In a compliant robot wrist, moulded springs vary in length. A spacer picked at assembly sets the gap of the travel stops.

- It lies flat between the floor of a 51 mm recess and the 50.5 mm flange of a lock seat.
- The seat's 26.96 mm spigot passes through its middle.
- Three M3 screws pass through it on a 38.2 mm circle, 120° apart.
- Thickness: from 0.1 to 1.8 mm in steps of 0.05 mm, 1.5 mm as the nominal. One piece per wrist, not a stack.
- Load: up to 2,646 N of pressure, repeated. It must not settle.
- Light oil mist.
- 500 wrists a year, each needing one; the fitter keeps a full set at the bench.

The thickness is the function, so I buy it ready made: hardened spring steel strip comes rolled to gauge. A laser cuts the outline, and the same program serves every thickness, where a die would have to suit strip from 0.1 to 1.8 mm. Tumbling takes off the burrs, which would otherwise add to the thickness, and blackening gives light protection from rust.

The ring is 49 mm outside, 1 mm clear of the recess wall all round. Its 27.4 mm hole clears the spigot by 0.2 mm a side, so the spigot centres in the plate and not in the shim. Three 3.4 mm holes pass the screws, which also hold the ring in place.

About 1,270 mm² of face remains. At 2,646 N that is 2 MPa, far too little to make it settle.

The part in CadQuery (millimetres):

```python
"""Setting shim."""

import math
import cadquery as cq

M3_CLEAR = 3.4
LEG_PCD = 38.2
FIRST_LEG = 60  # direction of the first screw hole, in degrees from +X
SETTING_D, SETTING_T = 49, 1.5
SPIGOT_D = 27
SETTING_HOLE = SPIGOT_D + 0.4


def polar(radius, angle):
    return radius * math.cos(math.radians(angle)), radius * math.sin(math.radians(angle))


def ring_of(pcd, first, count=3):
    """Centres of evenly spaced holes."""
    return [polar(pcd / 2, first + k * 360 / count) for k in range(count)]


result = (
    cq.Workplane("XY")
    .circle(SETTING_D / 2)
    .circle(SETTING_HOLE / 2)
    .pushPoints(ring_of(LEG_PCD, FIRST_LEG))
    .circle(M3_CLEAR / 2)
    .extrude(SETTING_T)
)
```
